Under four of the drone's motor pods hangs a stiff carbon rod with a spray nozzle at its end. The rod touches crop and ground now and then, and must swing aside and come back without breaking itself or the pod. Please design what joins rod and pod.

From the pod's flat underside, on the rotor's axis: two M3 threads lie 20 mm either side, across the arm. Cooling fins begin 13.9 mm from the middle, inward and outward along the arm. The rod is 14 mm outside and 180 mm long; its top end sits 12 mm below the pod. A window for the hose starts 61 mm below the pod and must stay open.

Rod and nozzle weigh about 55 g. Expect vibration, pesticide and sun. We need 12,000 a year.

The joint itself has to bend, so I make the whole piece of silicone instead of adding a hinge and spring. It stays flexible in sun and cold, and it damps the rod's shaking.

A stem, 22 mm across at the top, stands on a 4 mm flange. The rod goes 40 mm deep into a 13.4 mm bore; the 0.6 mm of stretch grips it far above its 0.5 N weight. The stem ends 52 mm below the pod, 9 mm above the hose's window. Between flange and rod, 8 mm of solid rubber forms the neck that bends.

The flange is 54 by 24 mm, narrow enough to lie between the fins. Its holes are 5 mm for M3 screws, which leaves room for a spacer bush in each: tightened on bare silicone, a screw would sink in and come loose.

It is compression moulded, and the stem tapers by 1 degree so that it leaves the mould.

CAD program (CadQuery, mm):

```python
"""Rod root. z = 0 is the pod's underside and z runs down from it; y runs across the arm.

POD_H and ROD_TOP are measured from the arm's axis, 18 mm above that underside: the first is a distance, the second a height.
"""

import cadquery as cq

DRAFT = 1
POD_H = 18
ROD_SCREW_Y = 20
ROD_D = 14
ROD_TOP = -30
ROOT_FLANGE, ROOT_L = 4, 52
ROOT_BUSH = [(5, 0, 3.5), (9, 3.5, 4.3)]  # the screws tighten on this, not on the silicone

result = (
    cq.Workplane("XY")
    .slot2D(2 * ROD_SCREW_Y + 14, 24, 90)
    .extrude(ROOT_FLANGE)
    .faces(">Z")
    .workplane()
    .circle(22 / 2)
    .extrude(ROOT_L - ROOT_FLANGE, taper=DRAFT)
    .faces(">Z")
    .workplane()
    .hole(ROD_D - 0.6, ROOT_L - (-ROD_TOP - POD_H))
    .faces("<Z")
    .workplane()
    .pushPoints([(0, ROD_SCREW_Y), (0, -ROD_SCREW_Y)])
    .hole(ROOT_BUSH[0][0])
)
```
